The side panels of a machine bed are thin sheet, 570 mm tall, and people lean on them. Each panel needs brackets inside that stiffen it and fix it to the frame. We use 2400 a year, on both sides of the machine.

Datum: the panel's inner face, at the top of the frame's support arm. The panel's upper edge is 170 mm above the arm, where it folds inward with a 6 mm outside radius. The arm is 50 mm wide along the panel. In the middle of that width it has an M6 thread, 50 mm in from the panel's inner face, and its screw comes down from above. The bracket is spot welded to the panel.

A moving housing passes 23 mm from the panel's inner face, at every height from 133 mm above the arm. Design for 300 N pushing the panel's top edge inward at one bracket.

Below the moving housing there is room for a broad foot, but beside it there are only 23 mm. The rib follows that: 80 mm wide at the foot, tapering from 30 to 100 mm up, and 20 mm wide above. It clears the housing by 3 mm, so the arms must be placed accurately.

It is 1.9 mm S235, laser cut, with two 45 mm flanges. One lies against the panel for the spot welds. The other lies on the arm and has a 7.5 mm hole for the M6 screw, which leaves a little room to line the panel up. The rib ends at 163 mm, 7 mm short of the panel's top, to stay out of the fold.

Where the neck begins, 300 N × 70 mm = 21 N m acts on a section modulus of about 210 mm³, giving 100 MPa without counting the panel. S235 stands that.

The weakest place is the foot. There 300 N × 170 mm = 51 N m tips the rib over the foot's inner end, 30 mm from the screw, which must hold 1.7 kN. Under the screw's head alone, that acts 20 mm from the fold on a flange with a section modulus of 46 mm³, giving about 740 MPa. Even if the clamped head halves that, it is well over S235's yield of 235 MPa, and the rib could tip into the housing. So a loose plate, also of S235, lies under the head, 60 mm along the fold, 38 mm wide and 6 mm thick, with a 6.6 mm hole in its middle and an M6 × 16 screw. It holds the flange down right beside the fold, 4 mm from the middle of the web: 1.7 kN × 4 mm on the same 46 mm³ gives about 150 MPa. The plate itself sees about 100 MPa. S235 stands both, while DC01 may yield at 140 MPa. The plate's far edge bears just as hard as the one by the fold, so with the plate the screw must hold 2 × 1.7 kN = 3.4 kN. An M6 of class 8.8 stands over 11 kN. The plate is a piece of its own, so the program draws the rib alone.

The part in OpenSCAD (millimetres):

```openscad
// Skirt rib, the panel's bracket, drawn lying on its web: x runs inward from the panel's inner face, y up from the arm's top, z along the panel.

$fn = 96;

T2 = 1.9;
LONG_R = 6;  // outside radius of the long folds
TOP = 640;
RIB_Z = 470;
RIB_SCREW = [50, 24];

width = 80;
depth = 45;
high = TOP - RIB_Z - LONG_R - 1;
r = 2 * T2;          // outside radius of the rib's own folds
ear = r - T2 - 0.2;  // the walls run on past their folds to meet edge to edge
lap = 1;
eps = 0.01;

function arc(radius, from, to, steps = $fn / 4) =
    [for (i = [0:steps]) let (a = from + (to - from) * i / steps)
        [r + radius * cos(a), r + radius * sin(a)]];

// Wall on x = 0 with its fold, along y up to end
module wall(end) {
    translate([0, end, 0])
        rotate([90, 0, 0])
            linear_extrude(end - r)
                polygon(concat(
                    [[0, depth]],
                    arc(r, 180, 270),
                    [[r + lap, 0], [r + lap, T2]],
                    arc(r - T2, 270, 180),
                    [[T2, depth]]
                ));
    translate([0, r - ear, r])
        cube([T2, end - r + ear, depth - r]);
}

module pan() {
    linear_extrude(T2)
        polygon([[r, r], [width, r], [width, 30], [20, 100], [20, high], [r, high]]);
    wall(high);
    mirror([1, -1, 0])
        wall(width);
}

difference() {
    pan();
    // for an M6 x 16 screw, with a loose plate of 60 x 38 x 6 under its head
    translate([RIB_SCREW[0], -eps, RIB_SCREW[1]])
        rotate([-90, 0, 0])
            cylinder(d = 7.5, h = T2 + 2 * eps);
}
```
